Our mower's head and engine ride on one tilting cradle. Two side arms join everything on it to the pivot. Design the arm, 600 a year.

From the rotor's axis, x to the rear, z up:
- Hood: upright rear face at x = 236, z = −50 to 110.
- Cross beam: 60 mm square, centred at (300, 125); it butts on the arm.
- Engine bed: x = 570 to 930, top at z = 70, flanges 85 deep, between the arms.
- Generator deck: underside at z = 201, x = 368 to 586, on one arm only.
- Pivot eye: 45 mm outside, at (960, 10).

The chassis floor lies 115 mm below the pivot and is backed by a beam from 105 to 165 mm behind it. The arm must pass freely with the cradle 3.4 degrees nose up, and land on that floor within 2 degrees more.

A caught head under full lift force puts 4.4 kN at the rotor, shared by both arms. Stones and vibration are constant.

Everything to be joined lies in one upright plane, so the arm is a single plate: 5 mm S355, laser cut and welded. 

At the hood it is 114 mm deep. The bending there is 4,400 N × 236 mm/2 = 519 N m, and 519,000/(5 × 114²/6) = 48 MPa. Further back it rises to z = 201 to carry the deck, then drops to z = 80, just above the engine bed's top. A window of 185 × 130 mm with 15 mm corners saves weight where the arm is deepest. The limbs left above and below it are stressed more, about 90 MPa by estimate, still to be tested.

The pivot eye sits in a 45.4 mm hole.

Behind it the plate tapers to a heel of 10 mm radius, 120 mm behind and 96 mm below the pivot. At 3.4 degrees nose up it clears the floor by 2 mm, and it lands about one degree later, over the beam. The landing force is not known, so the heel must be tested.

The part in build123d (millimetres):

```python
"""Cradle arm, drawn flat from the rotor's axis: the brief's z is y here, and the plate's thickness runs along z."""

import math
from build123d import *

PIVOT = (960, 10)
PIVOT_EYE = (304, 340, 45)
HEEL, HEEL_R = (1080, -86), 10  # meets the chassis floor over its beam, before a head pushed up by the ground lifts the engine into the cage that stands over it
HOOD_BACK = 236
HOOD_STEP = 110
ARM_T = 5
CROSS_X, CROSS_Z, CROSS_BOX = 300, 125, (60, 3)
BED_X = (570, 930)
BED_TOP = 70
DECK_X = (368, 586)
DECK_TOP = 205
DECK_T = 4


def polar(r, angle, about=(0, 0)):
    return (about[0] + r * math.cos(math.radians(angle)), about[1] + r * math.sin(math.radians(angle)))


def bearing_of(a, b):
    """The direction from a to b, in degrees."""
    return math.degrees(math.atan2(b[1] - a[1], b[0] - a[0]))


def run(points, closed=True):
    """Lines through (x, y) or (x, y, corner radius)."""
    corners = []
    for k, p in enumerate(points):
        here = Vector(*p[:2])
        if len(p) == 2:
            corners.append([here])
            continue
        a, b = ((Vector(*points[i % len(points)][:2]) - here).normalized() for i in (k - 1, k + 1))
        half = math.radians(a.get_angle(b)) / 2
        reach = p[2] / math.tan(half)
        corners.append([here + a * reach, here + (a + b).normalized() * (p[2] / math.sin(half) - p[2]), here + b * reach])
    edges = []
    for k, corner in enumerate(corners):
        if len(corner) == 3:
            edges.append(Edge.make_three_point_arc(*corner))
        following = corners[(k + 1) % len(corners)][0]
        if (closed or k + 1 < len(corners)) and (following - corner[-1]).length > 1e-5:
            edges.append(Edge.make_line(corner[-1], following))
    return Wire(edges)


def outline(points):
    face = Face(run(points))
    return face if face.normal_at().Z > 0 else -face


def wrap(wheels):
    """For a band that runs anticlockwise round (x, y, r): the angles at which it meets and leaves each wheel. A negative r is a wheel on its back."""
    leave = [bearing_of(a, b) - math.degrees(math.acos((a[2] - b[2]) / math.dist(a[:2], b[:2]))) for a, b in zip(wheels, wheels[1:] + wheels[:1])]
    return [(leave[k - 1], leave[k - 1] + math.copysign((math.copysign(1, w[2]) * (leave[k] - leave[k - 1])) % 360, w[2])) for k, w in enumerate(wheels)]


def band(wheels, out=0):
    """The closed line of that band, so much further out."""
    angles, edges = wrap(wheels), []
    for k, (w, (on, off)) in enumerate(zip(wheels, angles)):
        following = wheels[(k + 1) % len(wheels)]
        edges.append(Edge.make_three_point_arc(*(polar(w[2] + out, a, w) for a in (on, (on + off) / 2, off))))
        edges.append(Edge.make_line(polar(w[2] + out, off, w), polar(following[2] + out, off, following)))
    return Wire(edges)


def holes(points, d):
    """Round holes in the sketch that is open."""
    with Locations(*points):
        Circle(d / 2, mode=Mode.SUBTRACT)


DECK_UNDER = DECK_TOP - DECK_T
CROSS_TOP = CROSS_Z + CROSS_BOX[0] / 2

x, z = PIVOT
with BuildPart() as arm:
    with BuildSketch():
        add(outline([(HOOD_BACK, -10), (x + 45, z - 45, 44), (x + 45, z + 45, 30), (BED_X[1] + 10, BED_TOP + 10, 30), (640, BED_TOP + 10, 20), (DECK_X[1], DECK_UNDER), (DECK_X[0], DECK_UNDER),
                     (CROSS_X - 42, CROSS_TOP + 12, 10), (HOOD_BACK, HOOD_STEP - 6)]))
        add(Face(band([(x, z, 40), (*HEEL, HEEL_R)])))
        add(outline([(360, 35, 15), (545, 35, 15), (545, 165, 15), (360, 165, 15)]), mode=Mode.SUBTRACT)
        holes([PIVOT], PIVOT_EYE[2] + 0.4)
    extrude(amount=ARM_T)

result = arm.part
```
